In a fruit-picking hand, this part carries the moving finger 16 mm toward a fixed one. From the middle of a rail block's top (a = closing direction, b = up, c = away from the block, mm), it mates with:
- the block: 17 wide, M2 threads at a ±6.5, b ±6; it bears 4.8 N m in pitch or yaw
- a pressed-in 7 mm lead-screw nut, 15 long, along a at b 19, c 2, entering at a −24.5
- a finger 6 thick, centred on b 8, its back at c 15, its front at a −9.5, with M3 threads at a −13.5 and −20.5
- a cover, c 12 to 16, with a slot 10.2 wide centred on b 8, from a −24.5 to 6.5, whose ends limit the stroke (places with the hand open)

The case leaves b −11 to 27 and c above −7; beyond a 17 the grip motor's block leaves b only up to 9.5, also when the hand closes. The nut pushes with 49 N, 90 at stall; the stem resists at c 37 with 34 N. Ten a year.

Block, nut and finger must stay true to each other, so one piece holds all three: 6061, milled from a block, with the nut's hole reamed for its press fit.

The body is 15 mm long, as the nut is. A 9 mm wide nose passes through the cover's slot and strikes its ends. A groove 1 mm deep and 6.02 mm wide in the nose keeps the finger from turning.

The finger's screws enter from the block's side, with their heads sunk 5 mm, so they go in first. The four M2 screws sit on a 4 mm thick foot ahead of the body, where a key reaches them from the front. A 1.5 mm lip lies against the block's flank and sets the slider square.

Nut and stem pull 35 mm apart: 34 N x 0.035 m = 1.2 N m in a cut. If the finger jams at the stem's place, the stalled motor gives 90 N x 0.035 m = 3.15 N m of pitch and, as nut and finger also lie 11 mm apart along b, 90 N x 0.011 m = 0.99 N m of yaw. Together that is 4.1 of the 4.8 N m that the rail block bears: it takes a stall too, but with little to spare.

The model, in CadQuery:

```python
"""Slider, drawn in the hand's frame with the hand open: a = y + 7, b = z + 8, c = -13 - x."""

import cadquery as cq

CLEAR = {2: 2.4, 2.5: 2.9, 3: 3.4, 4: 4.5, 5: 5.5, 6: 6.6, 8: 9, 10: 11}
CAP_HEAD = {2: 3.8, 2.5: 4.5, 3: 5.5, 4: 7, 5: 8.5, 6: 10}  # ISO 4762
SLIP = 0.02
HAND_SIZE = (25, 76, 46)
HAND_FLOOR = 6
HAND_COVER_T = 4
KEY_DEPTH = 1  # of the grooves that locate the rail and both fingers
JAW_RAIL = (7, 4.8, 8)
JAW_RAIL_Z = -8
JAW_BLOCK = (30.8, 17, 21.8, 1.5)
JAW_BLOCK_HOLES = (13, 12)
JAW_BLOCK_Y = -7
JAW_RAIL_X = KEY_DEPTH - HAND_FLOOR
JAW_SEAT_X = JAW_RAIL_X - JAW_RAIL[2]
LEAD_AT = (-15, 11)
LEAD_NUT_D = 7
SLIDER_X, SLIDER_Z, SLIDER_FOOT, SLIDER_LAND, SLIDER_NOSE, SLIDER_SINK = (-24, -9.5), (-18, 18), (4, 2.5), 5, 4.5, 5  # the foot's thickness and end
FINGER_X = KEY_DEPTH - HAND_SIZE[0] - HAND_COVER_T
FINGER_ROOT = 15
FINGER_T = 6
FINGER_ROOT_Y = (4, 11)
PAD_T = 3
PAD_SQUEEZE = 0.5
FINGER_STROKE = 16
FIXED_FINGER_Y = 5
MOVING_FINGER_Y = FIXED_FINGER_Y - 2 * PAD_T + PAD_SQUEEZE - FINGER_STROKE
SLIDER_Y = (MOVING_FINGER_Y - FINGER_ROOT, MOVING_FINGER_Y)


def both(half):
    return (-half, half)


def block(xs, ys, zs):
    size = [b - a for a, b in (xs, ys, zs)]
    return cq.Workplane("XY").box(*size, centered=False).translate((xs[0], ys[0], zs[0]))


def make_slider():
    (thick, end), back, lip = SLIDER_FOOT, SLIDER_X[1], JAW_RAIL_Z - JAW_BLOCK[1] / 2
    seat = cq.Workplane("YZ", origin=(JAW_SEAT_X, 0, 0))
    return (
        block(SLIDER_X, SLIDER_Y, SLIDER_Z)
        .union(block((JAW_SEAT_X - thick, back), (SLIDER_Y[1], end), (SLIDER_Z[0], lip + JAW_BLOCK[1])))
        .union(block((FINGER_X - KEY_DEPTH, SLIDER_X[0]), SLIDER_Y, both(SLIDER_NOSE)))
        .cut(block((FINGER_X - KEY_DEPTH, FINGER_X), SLIDER_Y, both((FINGER_T + SLIP) / 2)))
        .cut(block((JAW_SEAT_X, back), (SLIDER_Y[0], end), (lip, SLIDER_LAND)))  # its lip lies against the rail block
        .copyWorkplane(cq.Workplane("XZ", origin=(0, SLIDER_Y[0], 0)))
        .pushPoints([LEAD_AT])
        .hole(LEAD_NUT_D, FINGER_ROOT)
        .copyWorkplane(seat)
        .center(JAW_BLOCK_Y, JAW_RAIL_Z)
        .rarray(*JAW_BLOCK_HOLES, 2, 2)
        .hole(CLEAR[2], thick)
        .copyWorkplane(seat)
        .pushPoints([(MOVING_FINGER_Y - y, 0) for y in FINGER_ROOT_Y])
        .cboreHole(CLEAR[3], CAP_HEAD[3] + 0.5, SLIDER_SINK, JAW_SEAT_X - FINGER_X)
    )


result = make_slider()
```
